The front cover of a robot's base is a formed ABS shell, 1.6 mm thick, whose screws all sit at least 139 mm above the wheel axle. Its lower end, which reaches 26 mm below the axle, hangs free and would give way when a shoe or a chair leg knocks it. Behind it stand two 5 mm chassis plates, 62 to 67 mm to each side of the middle, with their front edges 88 mm ahead of the axle. At axle height the cover's outer face lies about 135 mm ahead in the middle and 130 mm ahead in front of the plates. A 22 mm strut stands between them, 98 mm ahead. The cover must still come off forward; 50 are made a year.

The shell only needs support against being pushed in, so this rail props it on the chassis plates and is not screwed to them. The cover then pulls off forward with nothing extra to undo.

A strip 137 mm long, 18 mm high and 2 mm thick follows the inside of the shell and is bonded to it, with 0.1 mm for the adhesive. It spreads a knock and passes well in front of the strut. Two ribs, 3 mm thick and 16 mm high, run back about 38 mm and end at the plates' front edges. Each is centred on its 5 mm plate, so it may sit 1 mm off to either side and still bear fully.

A vacuum-formed shell cannot have ribs of its own. Sintered PA12 gives strip and ribs in one piece, with the curve of the shell and without a tool.

CAD program (CadQuery, mm):

```python
"""Apron rail. Bonded into the lower end of the front, which bears on the side plates by its two ribs.
The origin lies on the ground, midway between the wheels and straight below their axle; z points up and the robot faces -y."""

import cadquery as cq
from math import cos, hypot, radians, sin, tan

TYRE_D = 342
AXLE_Z = TYRE_D / 2
CHASSIS_X = 62
CHASSIS_T = 5
CHASSIS_FRONT = -88
SEAT_X = CHASSIS_X + CHASSIS_T / 2
WALL = 1.6
GLUE = 0.1
PEDESTAL = ((120, 122, -130, 149, 74, -124, -104, 3.8), (190, 128, -136, 152, 74, -129, -100, 3.6), (240, 135, -125, 150, 76, -117, -80, 3.4), (290, 143, -106, 146, 79, -97, -50, 3.2),
            (340, 148, -86, 141, 81, -77, -24, 3.2), (375, 144, -73, 135, 82, -64, -18, 3), (410, 134, -65, 132, 84, -56, -16, 3.1), (460, 133, -56, 131, 89, -48, -14, 3.2),
            (525, 142, -51, 134, 101, -43, -10, 3.8), (570, 145, -46, 138, 115, -32, -4, 3.9), (605, 141, -32, 130, 124, -9, 8, 3.6), (640, 126, -4, 108, 118, 16, 23, 3.2))
PEDESTAL_SEAM, SIDE_DRAFT = 30, 4
UP = cq.Vector(0, 0, 1)


def smooth(rows, count):
    """Rows at even steps along curves that pass through the given ones and never overshoot."""
    steps = [hypot(b[0] - a[0], max(abs(v - u) for u, v in zip(a[1:4], b[1:4]))) for a, b in zip(rows, rows[1:])]
    rates = [[(v - u) / h for u, v in zip(a, b)] for a, b, h in zip(rows, rows[1:], steps)]
    slopes = [rates[0], *([2 * p * q / (p + q) if p * q > 0 else 0 for p, q in zip(a, b)] for a, b in zip(rates, rates[1:])), rates[-1]]
    out = []
    for i in range(count):
        s, k = i * sum(steps) / (count - 1), 0
        while k < len(steps) - 1 and s > steps[k]:
            s, k = s - steps[k], k + 1
        t, h = s / steps[k], steps[k]
        out.append([(1 + 2 * t) * (1 - t) ** 2 * a + t * (1 - t) ** 2 * h * p + t * t * (3 - 2 * t) * b + t * t * (t - 1) * h * q
                    for a, b, p, q in zip(rows[k], rows[k + 1], slopes[k], slopes[k + 1])])
    return out


def bevelled_edge(row, t):
    """A point of the pedestal's half section: t runs over the front to the crease (1), over bevel and side to the seam (2), and round the back (3)."""
    z, half, front, back, crease_x, crease_y, corner_y, full = row
    if t <= 1:
        return cq.Vector(crease_x * t, front + (crease_y - front) * t * t, z)
    if t <= 2:
        corner_x, weights = half - (PEDESTAL_SEAM - corner_y) * tan(radians(SIDE_DRAFT)), ((2 - t) ** 2, 3 * (2 - t) * (t - 1), (t - 1) ** 2)
        corners = ((crease_x, crease_y), (corner_x, corner_y), (half, PEDESTAL_SEAM))
        x, y = (sum(p[i] * w for p, w in zip(corners, weights)) / sum(weights) for i in (0, 1))
        return cq.Vector(x, y, z)
    u, v = cos(radians(90 * (t - 2))), sin(radians(90 * (t - 2)))
    r = (abs(u) ** full + v ** full) ** (-1 / full)
    return cq.Vector(half * r * u, PEDESTAL_SEAM + (back - PEDESTAL_SEAM) * r * v, z)


def bevelled_section(below, row, above, wall):
    """The section, moved in by a wall; the rows below and above give the slope of the skin."""
    def inside(t):
        at = bevelled_edge(row, t)
        a, b = (((bevelled_edge(row, t + step) - at) * step).normalized().cross(UP) for step in (-0.001, 0.001))
        rise = bevelled_edge(above, t) - bevelled_edge(below, t)
        return at - (a + b) * (wall * hypot(1, rise.dot(a + b) / 2 / rise.z) / (1 + a.dot(b)))

    def run(steps):
        points = [inside(t) if side > 0 else cq.Vector(-inside(t).x, inside(t).y, row[0]) for side, t in steps]
        return cq.Edge.makeSpline(points, parameters=list(range(len(points))))

    flank, back = [1 + k / 8 for k in range(9)], [2 + k / 7 for k in range(8)]
    return cq.Wire.assembleEdges([run([(-1, 1), (1, 0), (1, 1)]), run([(1, t) for t in flank]), run([(1, t) for t in back] + [(-1, t) for t in back[-2::-1]]), run([(-1, t) for t in flank[::-1]])])


def body(rows, wall):
    """The room inside the wall of the smooth solid through the rows."""
    fine = smooth(rows, 181)
    sections = [bevelled_section(fine[max(k - 1, 0)], fine[k], fine[min(k + 1, 180)], wall) for k in range(0, 181, 10)]
    return cq.Workplane(obj=cq.Solid.makeLoft(sections))


region = cq.Workplane(origin=(0, -100, AXLE_Z)).box(2 * (SEAT_X + 4), 200, 18)
bosses = (
    cq.Workplane(origin=(0, -200, AXLE_Z))
    .pushPoints([(-SEAT_X, 0), (SEAT_X, 0)])
    .box(3, CHASSIS_FRONT + 200, 16, centered=(True, False, True))
)

# A strip that is bonded to the inside of a formed shell, with its bosses.
room = body(PEDESTAL, WALL + GLUE + 2).cut(bosses)
rail = body(PEDESTAL, WALL + GLUE).intersect(region).cut(room)

result = rail
```
